Inside a pneumatic control box, a front panel stands off from the valve plate behind it. Eight identical spacers hold the two together, so that the unit can be piped through its open sides before it goes into its housing.

The facing surfaces are 122 mm apart. The valve plate is aluminium, 8 mm thick and tapped M5 through; it lies flat on a steel floor, so nothing may stand out behind it. The panel is 3 mm thick and is held by M4 × 10 screws from the front.

Space between the valves is tight: keep within 12 mm across. Fitters must be able to tighten each spacer from the side. Air lines may leave some moisture in the box. The load is a hand pressing the buttons or leaning on the panel. 1,600 a year.

Hexagon bar gives the spanner its flats for nothing, so only the two ends are machined. I choose C360 brass, 8 mm across flats: it turns fast, which counts at 1,600 a year, and does not rust in a damp box.

The body is 122 mm long, the distance between the plates. One end is an M5 stud of 7.5 mm, just short of the 8 mm valve plate, so it cannot touch the floor behind. A 1.2 mm groove at its root lets the shoulder pull down flat.

The other end has a hole for M4, 10 mm deep. The panel screw passes 3 mm of panel and enters 7 mm. Round the 4 mm thread, 2 mm of wall remains at the flats.

CAD program (OpenSCAD, mm):

```openscad
// Panel post.

$fn = 96;

EDGE = 0.5;  // lead-in chamfer
PANEL_T = 3;
BOX_D = 135;
BOX_T = 2;
VALVE_PLATE_T = 8;
DECK = BOX_T + VALVE_PLATE_T - BOX_D;
POST_AF = 8;
POST_L = -PANEL_T - DECK;
POST_M = 5;
POST_STUD = 7.5;
POST_TAP = 10;
eps = 0.01;

module hexagon(across_flats) {
    circle(r = across_flats / 2 / cos(30), $fn = 6);
}

// The outside of the stud (radius, z), from its lead-in to the undercut below the hexagon.
POST_STUD_OUTSIDE = [
    [POST_M / 2 - EDGE, -POST_STUD],
    [POST_M / 2, -POST_STUD + EDGE],
    [POST_M / 2, -1.2],
    [POST_M / 2 - 0.6, -1.2],
    [POST_M / 2 - 0.6, eps]
];

module post() {
    difference() {
        union() {
            linear_extrude(POST_L) hexagon(POST_AF);
            rotate_extrude()
                polygon(concat([[0, -POST_STUD]], POST_STUD_OUTSIDE, [[0, eps]]));
        }
        translate([0, 0, POST_L - POST_TAP])
            cylinder(r = 2, h = POST_TAP + eps);
    }
}

post();
```
